- Closes the end of an aluminium tube, 60 x 60 mm with 3 mm walls and outer corners of 4.5 mm radius, in a robot's gripper.
- People work beside the gripper when it stands still, so the tube's raw edge must be covered.
- A hose of up to 16 mm inside the tube must still be able to leave along its middle line.
- It must stay on through years of hard stops and washing, and carries no other load.
- Need: 2,000 a year.

A pushed-in plug could work loose on a machine that stops hard all day, so the cap is welded. It is of the tube's own alloy, 6061-T6, and as thick as the tube's wall, 3 mm, so both heat evenly.

It measures 57 mm square, not 60. That leaves a step of 1.5 mm all round on the tube's end, where a small fillet weld can lie without standing out past the sides. The cap still covers half the wall's thickness on each side. Its corners have a radius of 3 mm, which follows the tube's.

A hole of 25 mm in the middle passes the hose with room for its protection. It does not drain the tube, which lies level: the hole's lower edge is 14.5 mm above the tube's floor, and washing water can stand that deep behind the cap. Each tube therefore needs a drain hole of 8 mm in its underside, halfway along, before its caps are welded on. Laser cutting makes outline and hole in one go; nothing needs bending or machining.

The model, in CadQuery:

```python
"""Rail cap."""

import cadquery as cq

FRAME_TUBE = (60, 60, 3)
HOSE_HOLE = 25

result = (
    cq.Workplane("XY")
    .box(FRAME_TUBE[0] - 3, FRAME_TUBE[1] - 3, 3, centered=(True, True, False))
    .edges("|Z")
    .fillet(3)
    .faces(">Z")
    .workplane()
    .hole(HOSE_HOLE)
)
```
